A small reel for a 1.6 mm lead is open on one side, and we need the piece that closes it. It must keep a 10 mm wide spiral spring in and the lead on, and stop the reel coming off its arbor.

The reel's open end is a ring of 34 mm inside and 42 outside. It has two M2 threads opposite each other, 19 mm from the axis. The lead winds on the 42 mm surface, 13.7 mm wide, against a 52 mm flange at the far end. Up to 1,200 mm is wound.

The fixed arbor is 5.94 mm in diameter and passes out through this side. Its 10 mm wide core ends 0.5 mm below the ring's face. The reel turns by hand, indoors, at 30 kV. Yearly need: 600.

A flat disc can be lid, second flange and retainer at once. I make it 52 mm in diameter to match the far flange, which gives 5 mm of height above the winding surface. The lead needs about 1,200 / 137 = 8.8 turns. Eight fit side by side, so it lies in two layers, 3.2 mm high, and stays below the rim.

The middle hole is 6.3 mm. It clears the arbor by 0.18 all round, yet it is far smaller than the 10 mm core behind it. The core is thus trapped, and the reel can't slide off.

Two 2.4 mm holes at 19 mm from the axis take the M2 screws into the middle of the ring. The disc is laser cut from 1.5 mm brass sheet, tumbled to round the edges that the lead may touch, and nickel plated.

CAD program (OpenSCAD, mm):

```openscad
// Drum cover. Its underside lies on the ring's face, which is at z = 7 here; +z points out of the reel.

$fn = 96;

BOTH = [-1, 1];
CLEAR = [[2, 2.4], [3, 3.4], [4, 4.5], [5, 5.5], [6, 6.6], [8, 9], [10, 11]];

REEL_T = 1.5;
DRUM_D = 52;
DRUM_Z = [-9.7, 7];
ARBOR_D = 6;
COVER_SCREWS = [for (s = BOTH) [0, s * 19]];

translate([0, 0, DRUM_Z[1]])
    linear_extrude(REEL_T)
        difference() {
            circle(d = DRUM_D, $fn = 192);
            circle(d = ARBOR_D + 0.3);
            for (p = COVER_SCREWS)
                translate(p) circle(d = lookup(2, CLEAR));
        }
```
